Design the pedestal for a wafer aligner's edge sensor. The aligner's whole error is 0.1 mm, so it must stand stiff against a 10 N tug at height 256.

Heights (mm) count from its foot, x from its middle, depth from the upright face that the sensor post lies against. The post, 32 wide and 16 thick, stands behind that face. M3 screws come through it at (9.5, 172), (-9.5, 154) and (±9.5, 68), and it has a hole at height 64 and a slot at 142 for 3 mm dowels. Two screw heads in the post, at heights 90 and 130, need a key from the front. A 5.5 mm cable runs down beside the post.

The base plate offers M5 screws at x ±22 and seats for 3 mm dowels at ±10, all 8 in front of the face. The cover's opening, at height 149, is 67 wide and reaches 17.5 in front and 13.5 behind. An M3 tie anchor goes on the left side, 4 behind the face, at height 64.5. 300 yearly.

Stiffness decides the section. I mill a channel from 6061 bar, 64 × 28 mm, with a 16 mm web and two 9 mm wings that reach 12 mm back beside the post. Its second moment is about 56,000 mm⁴, against 21,800 for the web alone. A 10 N tug at 256 mm moves the top, at 177 mm, by 10 × 177³/(3EI) + 790 × 177²/(2EI) = 0.008 mm.

The channel is 46 mm wide, so 7 mm stay free on each side of the post for the cable. The section leaves 1.5 mm all round in the cover's opening.

The post's M3 threads go right through the web. Two 8 mm holes let the key reach the screws behind it. The dowels are pressed into this piece, 4 mm deep, since the holes and slots are in its neighbours. The M5 threads in the foot are 15 mm deep.

300 pieces are only 53 m of profile a year, too little for an extrusion die. The corners are chamfered 3 mm and the piece is anodised.

CAD program (FreeCAD, mm):

```python
"""Pedestal. Its foot lies at z = 8, so each z is 8 more than the brief's height. The solid's upright face lies at y = 0, and y runs to the rear."""

import FreeCAD as App
import Part
from FreeCAD import Vector

BASE_T = 8
PEDESTAL_W, PEDESTAL_Y, PEDESTAL_TOP, PEDESTAL_CORNER, CHANNEL_W = 64, (28, 56), 185, 3, 46
POST_Y = 44
POST_SCREWS = [(9.5, 180), (-9.5, 162), (9.5, 76), (-9.5, 76)]
POST_DOWEL_Z = (72, 150)
EMITTER_SCREW_Z = (98, 138)
KEY_HOLE_D = 8
ANCHOR_SCREW = 7.5
UP, RIGHT, FRONT = Vector(0, 0, 1), Vector(1, 0, 0), Vector(0, -1, 0)
PITCH = {2.5: 0.45, 3: 0.5, 4: 0.7, 5: 0.8, 6: 1}
TAP_DRILL = {2.5: 2.05, 3: 2.5, 4: 3.3, 5: 4.2, 6: 5}
DOWEL_D = 3
DOWEL_L = 8


class Holes:
    """A pattern of equal holes: their mouths, and the way that they run."""

    def __init__(self, kind, d, at, way, depth, blind=False):
        self.kind = kind
        self.d = d
        self.at = at
        self.way = way
        self.depth = depth
        self.blind = blind


def tapped(m, at, way, depth, blind=False):
    return Holes("tap", m, at, way, depth, blind)


def reamed(at, way, depth, blind=False):
    return Holes("ream", DOWEL_D, at, way, depth, blind)


def pilot(holes):
    """Diameter and depth of the drilling that comes before a tap or reamer."""
    d, more = (TAP_DRILL[holes.d], 2.5 * PITCH[holes.d]) if holes.kind == "tap" else (round(holes.d - 0.2, 1), 0.7)
    return d, holes.depth + more * holes.blind


WEB = POST_Y - PEDESTAL_Y[0]
PEDESTAL_HOLES = dict(
    post=tapped(3, [(x, 0, z) for x, z in POST_SCREWS], FRONT, WEB),
    post_dowels=reamed([(0, 0, z) for z in POST_DOWEL_Z], FRONT, DOWEL_L / 2, True),
    # To the emitter's screws
    keys=Holes("drill", KEY_HOLE_D, [(0, 0, z) for z in EMITTER_SCREW_Z], FRONT, WEB),
    anchor=tapped(3, [(-PEDESTAL_W / 2, 48 - POST_Y, 80 - ANCHOR_SCREW)], RIGHT, (PEDESTAL_W - CHANNEL_W) / 2),
    base=tapped(5, [(s * 22, -WEB / 2, BASE_T) for s in (-1, 1)], UP, 15, True),
    base_dowels=reamed([(s * 10, -WEB / 2, BASE_T) for s in (-1, 1)], UP, DOWEL_L / 2, True))


def drill(shape, *patterns):
    for holes in patterns:
        for at in holes.at:
            shape = shape.cut(Part.makeCylinder(holes.d / 2, holes.depth, Vector(*at), holes.way))
            if holes.blind:
                d, depth = pilot(holes)
                shape = shape.cut(Part.makeCylinder(d / 2, depth, Vector(*at), holes.way))
    return shape


x, channel_x = PEDESTAL_W / 2, CHANNEL_W / 2
front, rear = -WEB, PEDESTAL_Y[1] - POST_Y
c = PEDESTAL_CORNER
outline = [
    (-x + c, front), (x - c, front), (x, front + c), (x, rear - c), (x - c, rear),
    (channel_x, rear), (channel_x, 0), (-channel_x, 0), (-channel_x, rear),
    (-x + c, rear), (-x, rear - c), (-x, front + c)]
profile = Part.makePolygon([Vector(px, py, BASE_T) for px, py in outline + outline[:1]])
p = Part.Face(profile).extrude(Vector(0, 0, PEDESTAL_TOP - BASE_T))
p = drill(p, *PEDESTAL_HOLES.values())

result = p
Part.show(result)
```
